- Holds the plastic skirt of a driving base at two points, one above the other.
- Skirt: 3 mm thick, leaning inward 1.5° from z 25 upward (z 0 is the ground). M5 × 12 screws come through it at z 43 and z 107.
- Below: a 10 mm steel floor plate, top at z 35, its edge 3.5 mm inside the skirt's outer face. The edge may be notched.
- Behind: a castor sweeps to within 28 mm of the skirt's outer face.
- Load: a knock from a trolley, taken as 300 N inward at the upper screw.
- 1,600 a year.

A plate standing edgewise to the skirt is stiff in the direction of the knock and needs no bending. I cut it from 10 mm S235 and tap the screws into its edge, which leaves 2.5 mm beside each M5 thread.

The front edge leans 1.5° with the skirt and stands 0.1 mm behind it, so the screws don't pull the plastic out of shape. The back lies 20 mm from the skirt's outer face, 8 mm clear of the castor.

A heel stands on the floor and a toe drops 8 mm into a notch, so the stay locates itself for welding. The weakest section is at the lower screw hole, which leaves 5 mm of the thickness: 300 × 64 = 19.2 N m over 225 mm³ makes 85 MPa. The top corners are rounded 4 mm.

The part in build123d (millimetres):

```python
"""Skirt stay. Its heel stands on the floor, and its toe in a notch of the floor's edge.

x runs inward from the skirt's outer face at z 25, and y upward from z 25.
The program also serves two sister stays; the centre one stands 10 higher, on a foot of its own.
"""

import math
from build123d import *

GROUND_GAP = 25
SKIRT_T = 3
SKIRT_DRAFT = 1.5
BROW_Z = 137
BROW_R = 30
BROW_DEPTH = 3
STAYS = {"Skirt stay": (43, 107), "Short stay": (43,), "Centre stay": (160,)}  # heights of the skirt's screws
STAY_W, STAY_T, STAY_HEAD, STAY_GAP, STAY_NOTCH = 20, 10, 12, 0.1, 12  # back and notch are measured from the skirt's outside
FLOOR_T = 10
FLOOR_TOP = GROUND_GAP + FLOOR_T
TENON_SHORT = 2


def cos(a):
    return math.cos(math.radians(a))


def tan(a):
    return math.tan(math.radians(a))


def lean(z):
    return (z - GROUND_GAP) * tan(SKIRT_DRAFT)


def stay_edge(z):
    """The point of a stay's leaning edge at a height above the ground."""
    return lean(z) + (SKIRT_T + STAY_GAP) / cos(SKIRT_DRAFT), z - GROUND_GAP


def stay_holes(name):
    return [Pos(lean(z), z - GROUND_GAP, STAY_T / 2) * Rot(0, 0, -SKIRT_DRAFT) * Rot(0, -90, 0) * Pos(0, 0, -SKIRT_T - STAY_GAP) for z in STAYS[name]]


name = "Skirt stay"

seat = FLOOR_TOP + STAY_T * (name == "Centre stay")
toe, top, heel = stay_edge(seat - FLOOR_T + TENON_SHORT), stay_edge(max(STAYS[name]) + STAY_HEAD), seat - GROUND_GAP
with BuildPart() as stay:
    with BuildSketch() as plan:
        Polygon(toe, (STAY_NOTCH, toe[1]), (STAY_NOTCH, heel), (STAY_W, heel), (STAY_W, top[1]), top, align=None)
        fillet(plan.vertices().group_by(Axis.Y)[-1], 4)
        if name == "Centre stay":  # it passes behind the skirt's hollow
            with Locations((lean(BROW_Z) + BROW_DEPTH - BROW_R, BROW_Z - GROUND_GAP)):
                Circle(BROW_R + SKIRT_T + 1, mode=Mode.SUBTRACT)
    extrude(amount=STAY_T)
    with Locations(*stay_holes(name)):
        Hole(2.5)

result = stay.part
```
